- The part carries a prosthetic hand's bending hinge on the end of the turning wrist spindle.
- Datum: centre of the spindle's end face. x runs toward the hand, z toward the palm side.
- Spindle face: a 7 mm spigot 2 mm high, four M2.5 threads at y = ±4.8, z = ±6.8, and a 3.2 mm lead hole at z = 6.
- Hinge axis: along y at x = 58, z = 6.5. A 4 mm pin runs in two 4 × 9 × 4 mm ball bearings.
- The hand's fork is 18 mm wide and swings between the bearings by ±40°. On each side a 3 mm dowel stands out of it, 9 mm from the hinge on the spindle's side. These dowels must end the travel.
- A worm-drive cradle 19 mm wide sits behind the fork. On each side it has 2 mm dowels at x = 43, z = 6.7 and −1.7, and an M2 thread at x = 43, z = 2.5.
- Load: the drive slips at 3.5 N m, or 47 N on the palm, 75 mm beyond the hinge.
- 50 a year.

Both the fork and the drive cradle need a cheek on each side and an open middle, so the part is a U milled from one block. That keeps hinge and cradle dowels in one piece, and their distance sets the gear mesh.

The slot is 19 mm wide: it fits the cradle and leaves the fork 0.5 mm a side. The cheeks are 4 mm thick, the width of the bearings, and the back wall is 3 mm.

Strength isn't what sizes the cheeks. 47 N acting 133 mm from the spindle face gives 6.3 N m. On two cheeks 4 × 20 mm that is about 12 MPa.

Curved slots 3.1 mm wide in both cheeks take the stop dowels and end the swing at ±40°. Only 2.9 mm of metal stands between slot and bearing seat, and only 2.0 mm between the slot's palm-side end, where the dowel lands, and the cheek's edge, hence 7075-T6. The seats are reamed to 9.03 mm for retaining compound, because a press fit would take up the small bearings' play.

The model, in CadQuery:

```python
"""Wrist yoke. The brief's datum, the centre of the spindle's end face, lies at x = 207, y = 0, z = -3.5 here; the axes run the same way."""

import math
import cadquery as cq

WRIST_FLEXION = 40
WRIST_Z = -3.5  # the axis that the hand turns about
FLEX_X, FLEX_Z = 265, 3
PIN_D = 2
CLEARANCE = {1.6: 1.8, 2: 2.4, 2.2: 2.5, 2.5: 2.9, 2.9: 3.3, 3: 3.4, 4: 4.5, 5: 5.5}
BEARINGS = {"6801": (12, 21, 5), "6803": (17, 26, 5), "608": (8, 22, 7), "696": (6, 15, 5), "684": (4, 9, 4)}
STOP_PIN = (3, 6)  # diameter and length of the fork's stop dowels
BONDED = 0.03
PRESSED = 0.01  # a dowel is so much over its size (m6), and its hole in metal is reamed so much under
PIN_SEAT = PIN_D - PRESSED


def side(y=0):
    """The X-Z plane at y; what is sketched on it extrudes toward -Y."""
    return cq.Workplane("XZ", origin=(0, y, 0))


def arc_slot(plane, r, start, end, width):
    """The outline of a round-ended slot about the plane's origin."""
    def polar(radius, angle):
        a = math.radians(angle)
        return radius * math.cos(a), radius * math.sin(a)

    inner, outer, middle = r - width / 2, r + width / 2, (start + end) / 2
    return (
        plane.moveTo(*polar(outer, start))
        .threePointArc(polar(outer, middle), polar(outer, end))
        .tangentArcPoint(polar(inner, end), relative=False)
        .threePointArc(polar(inner, middle), polar(inner, start))
        .tangentArcPoint(polar(outer, start), relative=False)
        .close()
    )


SPINDLE_FACE = 207
SPIGOT = (7, 2)
LEAD_HOLE = (6, 3.2)
YOKE_SCREWS = [(y, z) for y in (4.8, -4.8) for z in (6.8, -6.8)]
PIVOT_D, PIVOT_OD, PIVOT_W = BEARINGS["684"]
YOKE_IN, YOKE_OUT, YOKE_BACK_T, YOKE_HALF, YOKE_EYE = 9.5, 9.5 + PIVOT_W, 3, 10, 7.5
MOUNT_X = (247, 253)
MOUNT_SCREWS = [(sum(MOUNT_X) / 2, -1)]
MOUNT_DOWELS = [(sum(MOUNT_X) / 2, z) for z in (3.2, -5.2)]
FLEX_STOP_R = 9
WRIST_YOKE_OUTLINE = [
    (SPINDLE_FACE, WRIST_Z - YOKE_HALF),
    (MOUNT_X[1], WRIST_Z - YOKE_HALF),
    (FLEX_X + 4, FLEX_Z - 6.3),
    (FLEX_X + 2, FLEX_Z + 7.2),
    (FLEX_X - 8, FLEX_Z + 9.7),
    (240, WRIST_Z + YOKE_HALF),
    (SPINDLE_FACE, WRIST_Z + YOKE_HALF),
]

eye = side(YOKE_OUT).center(FLEX_X, FLEX_Z).circle(YOKE_EYE).extrude(2 * YOKE_OUT)
stop_slot = arc_slot(
    side(YOKE_OUT).center(FLEX_X, FLEX_Z),
    FLEX_STOP_R, 180 - WRIST_FLEXION, 180 + WRIST_FLEXION, STOP_PIN[0] + 0.1,
).extrude(2 * YOKE_OUT)
gap = (
    cq.Workplane("XY")
    .box(100, 2 * YOKE_IN, 40, centered=(False, True, True))
    .edges("|Z")
    .fillet(2.1)
    .translate((SPINDLE_FACE + YOKE_BACK_T, 0, 0))
)

yoke = (
    side(YOKE_OUT)
    .polyline(WRIST_YOKE_OUTLINE)
    .close()
    .extrude(2 * YOKE_OUT)
    .union(eye)
    .cut(stop_slot)
    .cut(gap)
)

# pivot bearings, mount screws and mount dowels, through both arms
yoke = (
    yoke.copyWorkplane(side(-YOKE_OUT))
    .pushPoints([(FLEX_X, FLEX_Z)])
    .hole(PIVOT_OD + BONDED)
    .pushPoints(MOUNT_SCREWS)
    .hole(CLEARANCE[2])
    .pushPoints(MOUNT_DOWELS)
    .hole(PIN_SEAT)
)

# spigot, lead hole and screws, through the back
yoke = (
    yoke.copyWorkplane(cq.Workplane("YZ", origin=(SPINDLE_FACE, 0, WRIST_Z)))
    .pushPoints([(0, 0)])
    .circle(SPIGOT[0] / 2)
    .pushPoints([(0, LEAD_HOLE[0])])
    .circle(LEAD_HOLE[1] / 2)
    .pushPoints(YOKE_SCREWS)
    .circle(CLEARANCE[2.5] / 2)
    .cutBlind(YOKE_BACK_T)
)

result = yoke
```
